- Joins a camera tray to its tilt axis; one stands on each side of the camera. Crews must be able to balance the camera by shifting the tray along this piece, equally on both sides, with the camera mounted.
- Datum: tilt axis; x aft, y up, camera level.
- Tray end: two M3 screws at (15.5, -48.5) and (32.5, -48.5) mm, into a block 24 mm long and 7 mm high, centred between them.
- Axis end: a disc 30 mm across with three M3 threads. Along a line that points 63° below aft they lie at -6, 6 and 0 mm; across it at -6, -6 and 6 mm.
- On its tighter side the camera leaves 2 mm beside the inner face, where the screw heads also go.
- Camera and tray: 0.83 kg; landings at 3 g. The drive's peak of 2 N m may pass through one side alone.
- 120 a year.

The adjustment shapes this part. Slots take the place of round holes at the axis end: one for the two screws that lie in line, one for the third. They let the tray move 24 mm up and 5 mm down along the cheek, and three screws in two slots keep it from twisting.

The cheek is a straight strip, 24 mm wide, that leans 27° from upright. That is close to the line from the axis to the middle of the tray's screws. Its foot is cut off level with the underside of the tray's block and flush with the block's aft end.

Eight notches, 3 mm apart in one edge, are read against the disc's rim, so both sides can be set alike without measuring. The flat plate fits either side.

It is laser-cut from 2 mm 7075-T6. Across both slots the section modulus is about 150 mm³, so the drive's 2 N m gives 13 MPa. A flat plate also leaves the narrow space beside the camera to the screw heads.

The part in FreeCAD (millimetres):

```python
"""Cheek. The tilt axis is z; x points aft and y up when the camera is level."""

import FreeCAD as App
import Part
from FreeCAD import Vector

M3_CLEAR = 3.4
CHEEK_T = 2
CHEEK_W = 24
CHEEK_LEAN = 27
CHEEK_TOP = 18
CHEEK_SLOTS = [(-11, 34, -6), (-6, 24, 6)]  # from, to, across: they let the camera be balanced
TICK_FROM, TICK_PITCH, TICK_COUNT, TICK_DEEP = 3, 3, 8, 0.6  # notches in the cheeks' edges are read at the hubs' rims, to set both sides alike
TRAY_T = 3
TRAY_DROP = 42
TRAY_END_Y = 24
TRAY_BLOCK = (8, 24, 7)
TRAY_SIDE_SCREWS = 17
SIDES = (-1, 1)


def x_on(line, z):
    (x0, z0), (x1, z1) = line
    return x0 + (x1 - x0) * (z - z0) / (z1 - z0)


def outline(points):
    """A flat face through the points."""
    corners = [Vector(x, y, 0) for x, y in points]
    return Part.Face(Part.makePolygon(corners + corners[:1]))


def slot(start, end, across):
    """A flat face with round ends, along the cheek."""
    r = M3_CLEAR / 2
    a, b, c, d, e, f = [Vector(*along(u, v)) for u, v in [
        (start, across - r), (end, across - r), (end + r, across),
        (end, across + r), (start, across + r), (start - r, across)]]
    edges = [Part.LineSegment(a, b), Part.Arc(b, c, d), Part.LineSegment(d, e), Part.Arc(e, f, a)]
    return Part.Face(Part.Wire([edge.toShape() for edge in edges]))


def upright_edges(solid):
    return [e for e in solid.Edges if e.BoundBox.ZLength > CHEEK_T / 2]


TRAY_SIDE_Z = -TRAY_DROP - TRAY_T - TRAY_BLOCK[2] / 2

lean = App.Rotation(Vector(0, 0, 1), CHEEK_LEAN - 90)
along = lambda u, v: tuple(lean.multVec(Vector(u, v, 0)))[:2]
low, aft = TRAY_SIDE_Z - TRAY_BLOCK[2] / 2, TRAY_END_Y + TRAY_BLOCK[1] / 2
fore_edge, aft_edge = [(along(0, s * CHEEK_W / 2), along(1, s * CHEEK_W / 2)) for s in SIDES]
shape = [along(-CHEEK_TOP, CHEEK_W / 2), along(-CHEEK_TOP, -CHEEK_W / 2), (x_on(fore_edge, low), low), (aft, low), (aft, x_on([p[::-1] for p in aft_edge], aft))]

up = Vector(0, 0, CHEEK_T)
cheek = outline(shape).extrude(up)
cheek = cheek.makeFillet(8, [e for e in upright_edges(cheek) if e.CenterOfMass.y > 0])
cheek = cheek.makeFillet(1.5, [e for e in upright_edges(cheek) if e.CenterOfMass.y < -TRAY_DROP])

cuts = [slot(start, end, across).extrude(up) for start, end, across in CHEEK_SLOTS]
for s in SIDES:
    cuts.append(Part.makeCylinder(M3_CLEAR / 2, CHEEK_T, Vector(TRAY_END_Y + s * TRAY_SIDE_SCREWS / 2, TRAY_SIDE_Z, 0)))
for k in range(TICK_COUNT):
    u, v = TICK_FROM + k * TICK_PITCH, CHEEK_W / 2
    tick = [along(u + TICK_DEEP, v), along(u, v + TICK_DEEP), along(u - TICK_DEEP, v), along(u, v - TICK_DEEP)]
    cuts.append(outline(tick).extrude(up))

result = cheek.cut(cuts)
Part.show(result)
```
